- The turning part of a lathe's revolving centre: its 60° point supports the work in centre holes up to 16 mm across.
- Datum: front face of the front bearing's inner ring. Millimetres, plus toward the work.
- Front bearing, bore 30, corner radius 1: −19 to 0, tight.
- Spacer, bore 30.1: −21.5 to −19.
- Thrust bearing: tight washer, bore 30, −26.3 to −21.5; fixed washer, bore 32, −37.5 to −32.7.
- Needle bearing: ring −117 to −97; its rollers, shorter than the ring, run directly on a 25 diameter. The housing ends at −122.
- Seal lip: 35 diameter, at about +5.
- Pressed-on shield: 32 diameter, +9.6 to +17.1, stopped at +9.6.
- Loads at the point: 4.9 kN across, 9.8 kN rearward; up to 2,500 rpm.
- Tip no further than +88; at most 36 across within 45 of it.
- Run-out at the point 0.01 at most.
- Coolant outside, grease inside. 1,500 a year.

Needles roll on the tail and the point wears in centre holes, so the whole spindle is 100Cr6, turned from annealed bar, hardened to about 60 HRC and ground.

A 35 collar does three jobs: it pushes the inner ring, gives the seal's lip its track and stops the shield. The load acts 61 mm ahead of the journal's shoulder, which gives 4.9 kN x 61 mm / 2,650 mm³ = 113 MPa. There I grind a 0.8 fillet instead of an undercut; it clears the bearing's 1 mm corner.

Behind the journal the shaft drops to 29.5, so the bearings slide on freely. The tail ends at −120, past the rollers but 2 short of the housing's end, with room to grow as it warms.

The nose is 32 across and the tip stands at +71. A cone of about 30° leads to a point 18 across at its base. The point is ground last, on the finished centre's own bearings, to remove their error.

The part in build123d (millimetres):

```python
"""Spindle, about the Z axis, +Z toward the work. The brief's datum is at Z = 57 (shoulder_z)."""

from math import radians, tan
from build123d import *

front_z = 67.5
edge = 0.3  # broken edges
front_bore = 30
front_width = 19
thrust_width = 16
needle_bore = 25
needle_width = 20
seal_bore = 35
spacer_width = 2.5
needle_z, thrust_z = -60, 19.5
spacer_z = thrust_z + thrust_width
bearing_z = spacer_z + spacer_width
shoulder_z = bearing_z + front_width
undercut, undercut_width, ramp, root_r = 0.3, 2.5, 1, 0.5  # run-outs for the grinding wheel
lead, lead_length = 0.5, 2  # lead-ins for bearings and seal
nose_d, nose_end_z, tip_z = 32, 87, 128
point_d, point_angle = 18, 60  # for DIN 332 centre holes
tip_d = 0.6  # the wheel leaves a small flat
point_slope = tan(radians(point_angle / 2))
point_z = tip_z - (point_d - tip_d) / 2 / point_slope
journal_d, journal_z = front_bore + 0.011, 27  # high limit of k5
shoulder_r, nose_r = 0.8, 0.5  # ground fillets behind and ahead of the collar that the seal runs on
waist_d, waist_z, tail_z = 29.5, needle_z + needle_width + 1, needle_z - 3  # the tail is free to grow in the needles
centre_d = 5  # centre hole in the tail
centre_depth = centre_d / 2 / point_slope
seam = 0.6  # gap between the housing's front face and the rim of the cover that holds the seal
cover_rim = 4
cover_spigot = front_z + seam - shoulder_z
cover_length = cover_spigot + cover_rim
shield_gap = 0.5
shield_z = shoulder_z + cover_length + shield_gap
hub_length = 6
collar_z = shield_z - hub_length  # the hub seats on the spindle's collar


def run_out(d, z, way):
    """Undercut in a ground round, ending at the shoulder z. way: 1 in a bore, -1 on a shaft."""
    floor, start = d + 2 * way * undercut, z + way * undercut_width
    return [(d, start), (floor, start - way * ramp), (floor, z, root_r)]


tail_outline = [(needle_bore - 2 * lead, tail_z), (needle_bore, tail_z + lead_length), *run_out(needle_bore, waist_z, -1),
                (waist_d - 2 * edge, waist_z), (waist_d, waist_z + edge), (waist_d, journal_z - lead_length), (journal_d, journal_z),
                (journal_d, shoulder_z, shoulder_r), (seal_bore - 2 * edge, shoulder_z), (seal_bore, shoulder_z + edge)]
collar_outline = [(nose_d, collar_z, nose_r), (seal_bore - 2 * lead, collar_z), (seal_bore, collar_z - lead_length),
                  (seal_bore, shoulder_z + edge)]
nose_outline = [(tip_d, tip_z), (point_d, point_z), (nose_d, nose_end_z), *collar_outline]


def section(*points):
    """Half a section through the axis."""
    with BuildSketch(Plane.XZ) as sketch:
        Polygon(*[(p[0] / 2, p[1]) for p in points], align=None)
        for d, z, r in (p for p in points if len(p) == 3):
            fillet(sketch.vertices().sort_by_distance((d / 2, z, 0))[0], r)
    return sketch.sketch


with BuildPart() as spindle:
    revolve(section((0, tail_z + centre_depth), (centre_d, tail_z), *tail_outline[:-1], *nose_outline[::-1], (0, tip_z)), Axis.Z)

result = spindle.part
```
